A crop spraying drone carries its electronics on top of a flat twelve-sided body. This part covers them. Heights are from the arms' axis, plan positions from the body's centre.

- Body: 168 mm from centre to flat, top face at 22 mm. A foam gasket, 3 mm wide and 2 mm thick, runs round it 166.3 mm out and seals at 1.4 mm.
- Four M3 screws come up through the body at (±155, ±40).
- Electronics reach 41 mm high near the centre.
- Six arms leave every 60 degrees at height 0, the first along +x, in collars of 45 mm diameter.
- A lower shell meets this part at height 0. Its outline runs through (38, 186), (143, 125) and (176, 35), mirrored both ways, with 14 mm corner radii. Its lip stands 2.2 mm up, 1.25 mm inside that outline.
- Sun, spray chemicals and daily hosing.
- Must come off for service.
- 2,000 a year.

The cover must shed water, seal on the gasket and survive sun, so it is injection-moulded in ASA with a 2.2 mm wall. The side walls have 1.5 degrees of draft.

Four posts stop on the body's top face. A 1.2 mm rib ends 1.4 mm higher, so tightening the screws sets the gasket to its sealing height and no further. The posts take M3 heat-set inserts, since the cover comes off often. Their holes are cored on to 1.9 mm from the outer face, which avoids a thick lump behind each post.

The top is a shallow dome with a sunk lane from nose to tail. The lane's slopes are rounded inside and out to keep the wall even. The underside still clears the electronics.

Six half-round notches of 46 mm leave 0.5 mm round the arm collars. Their flanks lean 5 degrees so that the mould can shut there. A rebate in the rim, 2.4 mm high, takes the lower shell's lip.

The part in CadQuery (millimetres):

```python
"""Canopy."""

import math
import cadquery as cq

ARMS = range(1, 7)  # anticlockwise from +x; the odd rotors turn anticlockwise
BODY_APOTHEM = 168
BODY_HALF = 22
CANOPY_SCREW = (155, 40)
GASKET_SET = 1.4
OUTER_RIM = 166.3
SEAL_RIB = 1.2
SHELL_HALF = [(38, -186), (143, -125), (176, -35), (176, 35), (143, 125), (38, 186)]
SHELL_WALL, SHELL_DRAFT, SHELL_CORNER, SHELL_EDGE = 2.2, 1.5, 14, 5
WING_TOP, WING_SPHERE = 56, 720
LANE_TOP, LANE_SPHERE, LANE_HALF, LANE_FLARE = 50, 640, 60, 30
LANE_FOOT, LANE_CREST = 1.2, 5.5  # outside radii of the lane's slopes
LIP, LIP_HIGH = 1.1, 2.4
NOTCH_D, NOTCH_LEAN = 46, 5  # the notches' flanks lean where the mould's halves shut, beside the arm collars
CAP_END = 188


def tan(angle):
    return math.tan(math.radians(angle))


def taper(depth):
    """The least draft, on one side, of a moulded wall of this depth."""
    return depth * tan(0.6)


def polar(radius, angle):
    return radius * math.cos(math.radians(angle)), radius * math.sin(math.radians(angle))


def fourfold(x, y):
    return [(x, y), (-x, y), (-x, -y), (x, -y)]


CANOPY_SCREWS = fourfold(*CANOPY_SCREW)


def round_feature(d, start, end, to):
    """A boss or a hole at each canopy screw, d across at its start and `to` across at its end."""
    cones = [
        cq.Solid.makeCone(d / 2, to / 2, end - start, cq.Vector(x, y, start), cq.Vector(0, 0, 1))
        for x, y in CANOPY_SCREWS
    ]
    return cq.Workplane(obj=cq.Compound.makeCompound(cones))


def dodecagon(apothem):
    return [polar(apothem / math.cos(math.radians(15)), 15 + 30 * k) for k in range(12)]


def whole(half):
    """An outline from its right half."""
    return half + [(-x, y) for x, y in reversed(half)]


def shell_block(inset, height):
    """The shell's outline, drawn in by the inset and extruded with the shell's draft."""
    plan = cq.Workplane("XY").polyline(whole(SHELL_HALF)).close().val()
    plan = plan.fillet2D(SHELL_CORNER, plan.Vertices())
    if inset:
        plan = plan.offset2D(-inset)[0]
    return cq.Workplane(obj=plan).toPending().extrude(height, taper=SHELL_DRAFT)


def domed(top, radius, inset):
    """A block round the shell, closed by a shallow sphere."""
    sphere = (
        cq.Workplane("XY")
        .sphere(radius - inset)
        .rotate((0, 0, 0), (0, 1, 0), 90)
        .translate((0, 0, top - radius))
    )
    return (
        cq.Workplane("XY", origin=(0, 0, -1))
        .box(380, 390, top + 6, centered=(True, True, False))
        .intersect(sphere)
    )


def canopy_form(inset=0.0):
    """Two raised wings with a sunk lane between them; with an inset, the room inside."""
    half = LANE_HALF + inset / math.cos(math.radians(LANE_FLARE))
    slope = [(half + (z - LANE_TOP + 10) * tan(LANE_FLARE), z) for z in (WING_TOP + 5, 10)]
    lane = (
        cq.Workplane("XZ", origin=(0, 200, 0))
        .polyline(whole(slope))
        .close()
        .extrude(400)
        .cut(domed(LANE_TOP, LANE_SPHERE, inset))
    )
    form = domed(WING_TOP, WING_SPHERE, inset).cut(lane)
    for crease, radius in ((0, LANE_FOOT + inset), (1, LANE_CREST - inset)):
        slopes = [f for f in form.faces("%PLANE").vals() if f.normalAt().z > 0.1]
        edges = []
        for f in slopes:
            longest = sorted(f.Edges(), key=lambda e: e.Length())[-2:]
            edges.append(sorted(longest, key=lambda e: e.Center().z)[crease])
        form = form.newObject(edges).fillet(radius)
    form = form.intersect(shell_block(inset, WING_TOP + 5))
    walls = [f for f in form.faces().vals() if abs(f.normalAt().z) < 0.1]
    rim = [e for f in walls for e in f.Edges() if min(v.Z for v in e.Vertices()) > 1]
    return form.newObject(rim).fillet(SHELL_EDGE - inset)


def arm_notch(end=CAP_END):
    """Half-round, opening toward the rim."""
    y, z = polar(NOTCH_D / 2, NOTCH_LEAN)
    mouth = y + (z + LIP_HIGH) * tan(NOTCH_LEAN)
    return (
        cq.Workplane("YZ", origin=(BODY_APOTHEM, 0, 0))
        .moveTo(y, z)
        .threePointArc((0, NOTCH_D / 2), (-y, z))
        .lineTo(-mouth, -LIP_HIGH)
        .lineTo(mouth, -LIP_HIGH)
        .close()
        .extrude(end - BODY_APOTHEM)
    )


foot = BODY_HALF + GASKET_SET

# and the rib that presses the gasket
rib_room = (
    cq.Workplane("XY", origin=(0, 0, foot))
    .polyline(dodecagon(OUTER_RIM - SEAL_RIB / 2))
    .close()
    .extrude(WING_TOP - foot, taper=0.6)
)
posts = (
    cq.Workplane("XY", origin=(0, 0, WING_TOP))
    .polyline(dodecagon(OUTER_RIM + SEAL_RIB / 2 + taper(WING_TOP - foot)))
    .close()
    .extrude(foot - WING_TOP, taper=0.6)
    .cut(rib_room)
    .union(round_feature(8, BODY_HALF, WING_TOP, to=8.8))
    .intersect(canopy_form(SHELL_WALL / 2))
)

# the 4 mm hole of an M3 heat-set insert, cored on to the wall behind it
cores = (
    round_feature(4.06, BODY_HALF, BODY_HALF + 7, to=3.9)
    .union(round_feature(3.9, BODY_HALF + 7, WING_TOP, to=3.2))
    .intersect(canopy_form(SHELL_WALL - 0.3))
)

canopy = canopy_form().cut(canopy_form(SHELL_WALL)).cut(shell_block(LIP, LIP_HIGH))
notch = arm_notch()
for k in range(len(ARMS)):
    canopy = canopy.cut(notch.rotate((0, 0, 0), (0, 0, 1), 360 / len(ARMS) * k))
canopy = canopy.union(posts).cut(cores)

result = canopy
```
